The cap closes one end of a gripper's air cylinder and seals the piston rod that passes through it. Depths are in millimetres from the body's end face.

- Seat: 25.2 bore, from 3.7 deep to a shoulder 7 deep. Beyond it the bore is 24.6. Outside it the bore is 26 down to 2.6 deep, then narrows at 20° to the axis to lead the cap's seal in.
- A 1.2 thick internal retaining ring holds the cap; the ring's outer face bears at 1.3 deep.
- The ring's lugs reach in to 9.8 from the axis.
- A 2 mm air feed enters from the side at 7.3 deep and must reach the piston.
- Rod: 7.75, sliding 12.7, with up to 0.1 of sideways swing. Two O-rings of 1.78 cord seal it.
- The opening piston's rubber pad stops against the cap at 8.8 deep. The closing jaw's pad, 15 across, stops level with the end face.
- 7 bar inside; coolant outside.
- 2,000 a year.

Both stops fix the length at 8.8 mm. Two rod grooves of 2.3 mm fit in it, with 1.3 mm lands outside and 1.6 mm between. The rod hole is 8 mm, so the swinging rod touches only rubber.

The flange is 25.12 mm across and 4.3 mm thick, between ring and shoulder, with 0.2 mm of float. Air holds it against the ring with about 316 N. The flange's own seal lies outside the feed.

Inward, the cap narrows to a 19 mm nose, and the air reaches the piston round it. Outward, a 15 mm boss passes inside the ring's lugs and meets the jaw's pad.

The cap is turned from 6061-T6 bar and anodised. The flange's rim, rod hole and all three grooves are cut in one chucking, because the rod must run true to the cylinder.

The model, in build123d:

```python
"""Cylinder cap. Z = 0 is its inner end, 8.8 deep in the body; Z runs outward to the body's end face."""

from build123d import *

INCH = 25.4
GLAND_W, GLAND_DEPTH, SLIDING_GLAND_DEPTH = 2.3, 1.45, 1.57  # for a cord of 1.78; sliding seals are squeezed 11% only
SEAL_LEAD_R = 1
EDGE, MOUTH = 0.2, 0.3  # taken off the flange's diameter at its edges; chamfer on the nose, boss and rod hole
BODY_L = 2.25 * INCH
PAD_T = 1  # shock pads of 90 Shore A on the rods end both strokes and set the closed gap
STROKE = 0.5 * INCH  # of each jaw
JAW_Y = BODY_L / 2 + PAD_T
ROD_BORE_D = 8
PISTON_T = 5.2
PISTON_L = 31.7
ROD_D = ROD_BORE_D - 0.25
CAP_SEAT_D = 25.2
CAP_D, CAP_FLANGE_T, CAP_SEAL_AT = CAP_SEAT_D - 0.08, 4.3, 1.95  # the seal lies between its lead-in and the feed
CAP_NOSE_D, CAP_BOSS_D, CAP_LAND = 19, 15, 1.3  # air reaches the piston round the nose
RING_LIP = 1.3
RING_T = 1.2
ROD_KEY_DEPTH = 3
ROD_Y = JAW_Y + ROD_KEY_DEPTH
PISTON_Y = ROD_Y - PISTON_L
CAP_Y = PISTON_Y + PISTON_T + STROKE + PAD_T
CAP_L = BODY_L / 2 - CAP_Y  # the boss lies flush, and takes the closing pad
CAP_NOSE_L = BODY_L / 2 - RING_LIP - RING_T - CAP_FLANGE_T - CAP_Y  # the air holds the cap against its ring
CAP_GROOVE_D, CAP_GROOVE_AT = CAP_SEAT_D - 2 * GLAND_DEPTH, CAP_NOSE_L + CAP_SEAL_AT
ROD_GROOVE_D, ROD_GROOVES_AT = ROD_D + 2 * SLIDING_GLAND_DEPTH, (CAP_LAND + GLAND_W / 2, CAP_L - CAP_LAND - GLAND_W / 2)


def half_section(rows, rounded=()):
    """Half the section of a round shape about Z, from rows of (diameter, z). Rounded ones get a radius; this cap has none."""
    with BuildSketch(Plane.XZ) as section:
        Polygon(*[(d / 2, z) for d, z in rows], align=None)
        for d, z in rounded:
            fillet(section.vertices().sort_by_distance((d / 2, z))[0], SEAL_LEAD_R)
    return section.sketch


def bore(face, points, rows, rounded=()):
    """Cuts a stepped hole, given as rows of (diameter, depth), at each point of a face."""
    closed = [(0, 0), *rows] + ([(0, rows[-1][1])] if rows[-1][0] else [])
    with BuildPart(mode=Mode.PRIVATE) as cutter:
        revolve(half_section([(d, -depth) for d, depth in closed], [(d, -depth) for d, depth in rounded]), Axis.Z)
    with Locations(face), Locations(*points):
        add(cutter.part, mode=Mode.SUBTRACT)


def mouth(d, width, slope=1, at=0):
    return [(d + 2 * width, at), (d, at + width * slope)]


def groove(d, floor_d, middle, width):
    """Rows of a groove in a round face of diameter d."""
    return [(d, middle - width / 2), (floor_d, middle - width / 2), (floor_d, middle + width / 2), (d, middle + width / 2)]


def cap_rows():
    shoulder = CAP_NOSE_L + CAP_FLANGE_T
    return [(0, 0), (CAP_NOSE_D - 2 * MOUTH, 0), (CAP_NOSE_D, MOUTH), (CAP_NOSE_D, CAP_NOSE_L), (CAP_D - EDGE, CAP_NOSE_L), (CAP_D, CAP_NOSE_L + EDGE / 2),
            *groove(CAP_D, CAP_GROOVE_D, CAP_GROOVE_AT, GLAND_W), (CAP_D, shoulder - EDGE / 2), (CAP_D - EDGE, shoulder), (CAP_BOSS_D, shoulder),
            (CAP_BOSS_D, CAP_L - MOUTH), (CAP_BOSS_D - 2 * MOUTH, CAP_L), (0, CAP_L)]


with BuildPart() as cap:
    revolve(half_section(cap_rows()), Axis.Z)
    # Rod bore with two seal grooves
    bore(Plane.XY.reverse(), [(0, 0)], [
        *mouth(ROD_BORE_D, MOUTH), *[row for at in ROD_GROOVES_AT for row in groove(ROD_BORE_D, ROD_GROOVE_D, at, GLAND_W)],
        (ROD_BORE_D, CAP_L - MOUTH), (ROD_BORE_D + 2 * MOUTH, CAP_L)])

result = cap.part
```
